Needed: the piece that ties the front corner of a server power supply's cage to the server's panel. 2,000 a year, dry indoor air.

Datum: x back from the panel's inner face, which is also the cage's front edge; y outward from the cage's side; z from its underside.

- Cage side: M2.5 threads at x = 7.5, z = 8 and 34. The cage is 42 mm high.
- Panel: M3 screws enter from outside at y = 6.3, z = 6 and 36, and need threads in this part. A 3 mm pin on the panel at y = 6.3, z = 21 sets the height.
- Another bracket starts at x = 14.5.
- Free room: y up to 11.
- Load: a 90 N pull along x, taken here alone in the worst case.

With the whole 90 N on the panel leg, the moment is at most 90 × 6.3 = 567 N·mm. At the four side holes, 28.4 mm of the 40 mm height is left, 1.2 mm thick: a section modulus of 6.8 mm³ and 83 MPa, which is low for DC01 steel.

The part is a laser-cut blank with one bend, nickel-plated. The M3 holes are drilled and tapped after bending, so their distance from the cage doesn't depend on the bend. In 1.2 mm they hold only 2.4 turns, enough for 45 N each but easily stripped by a heavy hand.

The pin enters a slot 4.5 × 3.2 mm, long sideways: it fixes the height within 0.1 mm each way and leaves the width free. The side leg ends at x = 12.5, 2 mm short of the next bracket. It has two 2.9 mm holes for the cage screws and two more at z = 16 and 26.

The model, in CadQuery:

```python
"""Ear. Outward from the cage's side is -y here."""

import cadquery as cq

HEIGHT = 42
EAR_L, EAR_W, EAR_H, EAR_T, EAR_HOLE_Y = 12.5, 9.5, 40, 1.2, 6.3
EAR_RADIUS = 0.8
EAR_SCREWS = [(7.5, HEIGHT / 2 + z) for z in (-13, 13)]
EAR_SPARES = [(8.3, HEIGHT / 2 + z) for z in (-5, 5)]
EAR_TAPS = [HEIGHT / 2 + z for z in (-15, 15)]
THREADS = {2.5: (0.45, 2.9, 0.9), 3: (0.5, 3.4, 1)}  # pitch, clearance hole, collar height

# Bent sheet
ear = (
    cq.Workplane("XY", origin=(0, 0, (HEIGHT - EAR_H) / 2))
    .polyline([(0, 0), (EAR_L, 0), (EAR_L, -EAR_T), (EAR_T, -EAR_T), (EAR_T, -EAR_W), (0, -EAR_W)])
    .close()
    .extrude(EAR_H)
    .edges("|Z and <X and >Y")
    .fillet(EAR_RADIUS + EAR_T)
    .edges(cq.selectors.NearestToPointSelector((EAR_T, -EAR_T, HEIGHT / 2)))
    .fillet(EAR_RADIUS)
    .edges("|X and <Y")
    .fillet(2)
)

# Screw holes
screws = (
    cq.Workplane("XZ")
    .pushPoints(EAR_SCREWS + EAR_SPARES)
    .circle(THREADS[2.5][1] / 2)
    .extrude(EAR_T)
)

# Tapped holes and the slot between them
taps = (
    cq.Workplane("YZ")
    .pushPoints([(-EAR_HOLE_Y, z) for z in EAR_TAPS])
    .circle(3 / 2)
    .extrude(EAR_T)
)
slot = (
    cq.Workplane("YZ")
    .center(0.3 - EAR_HOLE_Y, HEIGHT / 2)
    .slot2D(4.5, 3.2)
    .extrude(EAR_T)
)

result = ear.cut(screws).cut(taps).cut(slot)
```
